We need the rocking iron of a relay, 300,000 a year. It turns 3 degrees on the outer edge of a yoke 20 mm wide and 2 mm thick; measure everything from that edge. At each end of the yoke's top a horn, 2 mm wide and 2 mm thick, stands up 1.1 mm to keep the iron in place.

The pole it lands on is centred 13.5 mm inward, with a head 9.5 mm across. A spring of 0.4 mm wire hooks on 3.3 mm outward and pulls with 3.8 N. A plastic carrier lies on top, held by two 2 mm studs 6.2 mm inward and 5 mm either side of the middle; its skirts leave 22 mm of width. Flux peaks at no more than 56 µWb, before leakage and winding resistance are taken off. The seat on the pole has to be flat within about 0.02 mm.

A flat plate does all of this, so I pierce and blank it from 2 mm DC01 strip, anneal it, grind its underside flat and then plate it. Blanking and annealing can bow it by more than the 0.02 mm allowed, and grinding also removes any burr that would hold it off the yoke. Annealing softens the steel magnetically, so it carries more flux and lets go more cleanly.

It is 20 mm wide like the yoke and runs 19 mm inward, past the far side of the pole head. Notches straddle the horns with 0.2 mm at the sides and 0.1 mm outside, so the plate can rock but not wander.

The flux has to pass the narrow places. Between the notches, and again beside the two 2.2 mm stud holes, 15.6 x 2 = 31.2 mm² remains. That is 1.8 T at the upper limit; I expect about 1.4 T once leakage and resistance are counted, which a test should confirm.

Outward, a 3 mm tail narrows to a waist of about 2 mm at 3.3 mm from the edge. The spring's hook drops into it and can't slide along.

CAD program (FreeCAD, mm):

```python
"""Armature. Its notches straddle the yoke's horns; the spring hooks into its tail."""

import FreeCAD as App
import Part
from FreeCAD import Vector

PLAY = 0.2  # gap at the horns' sides and inner faces
SLIP = 0.1  # gap at the horns' outer faces, and all round the studs
IRON = 2
IRON_W = 20
HORN_W = 2
ARMATURE_L, ARMATURE_CORNER, EAR_L, TAIL_W, TAIL_L, WAIST = 19, 3, 2.1, 3, 4.5, 2
SPRING_AT = 3.3
SEAT_AT = -6.2
STUD_D = 2
PITCH = 10
EDGE, NECK = IRON_W / 2, IRON_W / 2 - HORN_W - PLAY
ARMATURE = [(-ARMATURE_L, EDGE - ARMATURE_CORNER, 1), (ARMATURE_CORNER - ARMATURE_L, EDGE, 1), (-IRON - PLAY, EDGE, 0.3),
            (-IRON - PLAY, NECK, 0.1), (SLIP, NECK, 0.1), (SLIP, EDGE, 0.3), (EAR_L, EDGE, 0.8), (EAR_L, TAIL_W / 2, 0.8),
            (SPRING_AT, WAIST / 2, 0.8), (TAIL_L, TAIL_W / 2, 0.3)]
ARMATURE_HOLES = [(SEAT_AT, y, STUD_D + 2 * SLIP) for y in (PITCH / 2, -PITCH / 2)]


def outline(half):
    """The corners (x, y, radius) of a blank that is symmetric about its x axis."""
    return half + [(x, -y, r) for x, y, r in reversed(half)]


corners = outline(ARMATURE)

points = [Vector(x, y, 0) for x, y, _ in corners]
piece = Part.Face(Part.makePolygon(points + points[:1])).extrude(Vector(0, 0, IRON))
for x, y, r in corners:
    middle = Vector(x, y, IRON / 2)
    edge = min(piece.Edges, key=lambda e: e.CenterOfMass.distanceToPoint(middle))
    piece = piece.makeFillet(r, [edge])

for x, y, d in ARMATURE_HOLES:
    piece = piece.cut(Part.makeCylinder(d / 2, IRON, Vector(x, y, 0)))

result = piece
Part.show(result)
```
